This housing guides one sprung drive wheel of an indoor robot. Measure x along the robot from the axle, y outwards from its middle and z from the floor. Two upright 16 mm rods stand at x ±38, y 124, with M12 tops flattened 5 mm from their centres; the carriage and springs between them need z 35 to 176. The frame plate's underside is at z 105, with M6 studs at (±90, 128) and (±45, 81) and an opening for the housing. A brace meets either side's housing at y 94, with M5 screws at x 45, z 141 and 165. A 14.5 mm plug and its leads pass inwards at z 70 and move 10 mm up and down. Four M6 cap screws at x ±13, y 115 and 133 must come out downwards. The wheel begins at y 156, and a knock lifts it with 750 N at y 187. 600 a year.

The rods need a floor and a roof held by one stiff wall, with the wheel's side open. One laser-cut blank of 3 mm S355 folds into that: a tray on edge, 154 × 147 × 56 mm, with 0.5 mm open seams at the corners and no welds.

The frame plate meets the box at mid-height. Four feet are therefore lanced out of the walls and bent outwards, with their tops at the plate's underside.

If the roof alone takes the knock, it bends as a flap: 750 N × 27 mm on a root 142 mm wide gives 95 N/mm².

The floor's rod holes are reamed to 16.03 mm and locate the rods. The roof's holes have a flat that stops each rod turning as its nut is tightened. A 16 × 36 mm slot passes the plug and lets the leads move. Four 11 mm floor holes let the 10 mm screw heads out. The brace screws into clinched M5 nuts, which sit on both sides of the wall's middle so that one box fits left or right.

The part in CadQuery (millimetres):

```python
"""Suspension box. A tray on edge, open toward -y. Its origin is the middle of the back wall's lower outside edge."""

import cadquery as cq

PLATE = 3
CLEAR = {3: 3.4, 4: 4.5, 5: 5.5, 6: 6.6}  # clearance holes
CLINCH_HOLE = {3: 4.2, 4: 5.4, 5: 6.4}  # seats of the self-clinching nuts
BASE_Z = 109
BASE_T = 4
UNDER_Z = BASE_Z - BASE_T
BOX_L = 154
BOX_H = 147
BOX_DEPTH = 56
BOX_Z = 32
BOX_SEAM = 0.5
SIDE_FOOT_W, BACK_FOOT_W, FOOT_L, FOOT_SCREW, WINDOW_TOP = 16, 24, 22, 13, 96.5  # four feet, lanced out of the walls
SIDE_FOOT_Y, BACK_FOOT_X = 34, 45
AXLE_SLOT_W, AXLE_SLOT_H = 16, 36
TIE_X, TIE_ZS, WALL_HOLE, WALL_HOLE_Z = 24, (94.5, 118.5), 22, 114
BRACE_SCREW_X = 45
BRACE_ZS = (141, 165)
ROD_X = 38
ROD_Y = 30
ROD_D = 16
ROD_PLAY = 0.03
ROD_HOLE = 12.5
ROD_FLAT = 5
CLAMP_X = 13
CLAMP_Y = 9
CLAMP_ACCESS = 11
WHEEL_D = 140
AXLE_Z = WHEEL_D / 2
SIDES = (-1, 1)

BOX_FEET = [p for s in SIDES for p in ((s * (BOX_L / 2 + FOOT_SCREW), -SIDE_FOOT_Y), (s * BACK_FOOT_X, FOOT_SCREW))]
RODS = [(s * ROD_X, -ROD_Y) for s in SIDES]
BRACE_NUTS = [(s * BRACE_SCREW_X, z - BOX_Z) for s in SIDES for z in BRACE_ZS]  # on both sides, so that a drive fits left or right
CLAMP_SCREWS = [(i * CLAMP_X, j * CLAMP_Y) for i in SIDES for j in SIDES]
FOOT_Z = UNDER_Z - BOX_Z

half, bend = BOX_L / 2, 2 * PLATE

# back wall bent into the two side walls
sides = (
    cq.Workplane("XY", origin=(0, 0, bend))
    .polyline([
        (half, -BOX_DEPTH), (half, 0), (-half, 0), (-half, -BOX_DEPTH),
        (PLATE - half, -BOX_DEPTH), (PLATE - half, -PLATE), (half - PLATE, -PLATE), (half - PLATE, -BOX_DEPTH),
    ])
    .close()
    .extrude(BOX_H - 2 * bend)
    .edges("|Z").edges(">>Y[-2]").fillet(PLATE)
    .edges("|Z").edges(">Y").fillet(2 * PLATE)
)

# back wall bent into the floor and the top
floor_and_top = (
    cq.Workplane("YZ", origin=(bend - half, 0, 0))
    .polyline([
        (-BOX_DEPTH, 0), (0, 0), (0, BOX_H), (-BOX_DEPTH, BOX_H),
        (-BOX_DEPTH, BOX_H - PLATE), (-PLATE, BOX_H - PLATE), (-PLATE, PLATE), (-BOX_DEPTH, PLATE),
    ])
    .close()
    .extrude(BOX_L - 2 * bend)
    .edges("|X").edges(">>Y[-2]").fillet(PLATE)
    .edges("|X").edges(">Y").fillet(2 * PLATE)
)

# the flanges run on to the corners, with a seam between them
flange_y = -(BOX_DEPTH + bend) / 2
box = (
    sides.union(floor_and_top)
    .union(
        cq.Workplane("XY")
        .pushPoints([(0, flange_y, z) for z in (PLATE / 2, BOX_H - PLATE / 2)])
        .box(BOX_L, BOX_DEPTH - bend, PLATE)
    )
    .union(
        cq.Workplane("XY")
        .pushPoints([(s * (half - PLATE / 2), flange_y, BOX_H / 2) for s in SIDES])
        .box(PLATE, BOX_DEPTH - bend, BOX_H - 2 * (PLATE + BOX_SEAM))
    )
)

walls = [cq.Plane((s * half, -SIDE_FOOT_Y, 0), (s, 0, 0), (0, -s, 0)) for s in SIDES]
walls += [cq.Plane((s * BACK_FOOT_X, 0, 0), (0, 1, 0), (1, 0, 0)) for s in SIDES]
for wall, width in zip(walls, 2 * [SIDE_FOOT_W] + 2 * [BACK_FOOT_W]):  # x points out of the wall, y up
    window = (
        cq.Workplane(wall)
        .workplane(offset=-(width / 2 + PLATE))
        .moveTo(-PLATE, FOOT_Z - bend)
        .rect(PLATE, WINDOW_TOP - FOOT_Z + bend, centered=False)
        .extrude(width + 2 * PLATE)
    )
    foot = (
        cq.Workplane(wall)
        .workplane(offset=-width / 2)
        .moveTo(0, FOOT_Z - 2 * bend)
        .lineTo(0, FOOT_Z - bend)
        .tangentArcPoint((PLATE, FOOT_Z - PLATE), relative=False)
        .lineTo(FOOT_L, FOOT_Z - PLATE)
        .lineTo(FOOT_L, FOOT_Z)
        .lineTo(PLATE, FOOT_Z)
        .tangentArcPoint((-PLATE, FOOT_Z - bend), relative=False)
        .lineTo(-PLATE, FOOT_Z - 2 * bend)
        .close()
        .extrude(width)
    )
    box = box.cut(window).union(foot)

foot_holes = (
    cq.Workplane("XY", origin=(0, 0, FOOT_Z))
    .pushPoints(BOX_FEET).circle(CLEAR[6] / 2)
    .extrude(-PLATE)
)

# the rods' flatted ends pass through the top
flatted = (
    cq.Sketch()
    .push(RODS).circle(ROD_HOLE / 2)
    .reset()
    .push([(0, ROD_FLAT + 0.25 - ROD_Y + ROD_D / 2)]).rect(BOX_L, ROD_D, mode="s")
    .reset()
)
top_holes = cq.Workplane("XY", origin=(0, 0, BOX_H - PLATE)).placeSketch(flatted).extrude(PLATE)

floor_holes = (
    cq.Workplane("XY")
    .pushPoints(RODS).circle((ROD_D + ROD_PLAY) / 2)
    .pushPoints([(x, y - ROD_Y) for x, y in CLAMP_SCREWS]).circle(CLAMP_ACCESS / 2)
    .extrude(PLATE)
)

back_holes = (
    cq.Workplane("XZ")
    .pushPoints([(0, WALL_HOLE_Z - BOX_Z)]).circle(WALL_HOLE / 2)
    .pushPoints(BRACE_NUTS).circle(CLINCH_HOLE[5] / 2)
    .pushPoints([(s * TIE_X, z) for s in SIDES for z in TIE_ZS]).circle(CLEAR[3] / 2)
    .pushPoints([(0, AXLE_Z - BOX_Z)]).slot2D(AXLE_SLOT_H, AXLE_SLOT_W, 90)
    .extrude(PLATE)
)

result = box.cut(foot_holes).cut(top_holes).cut(floor_holes).cut(back_holes)
```
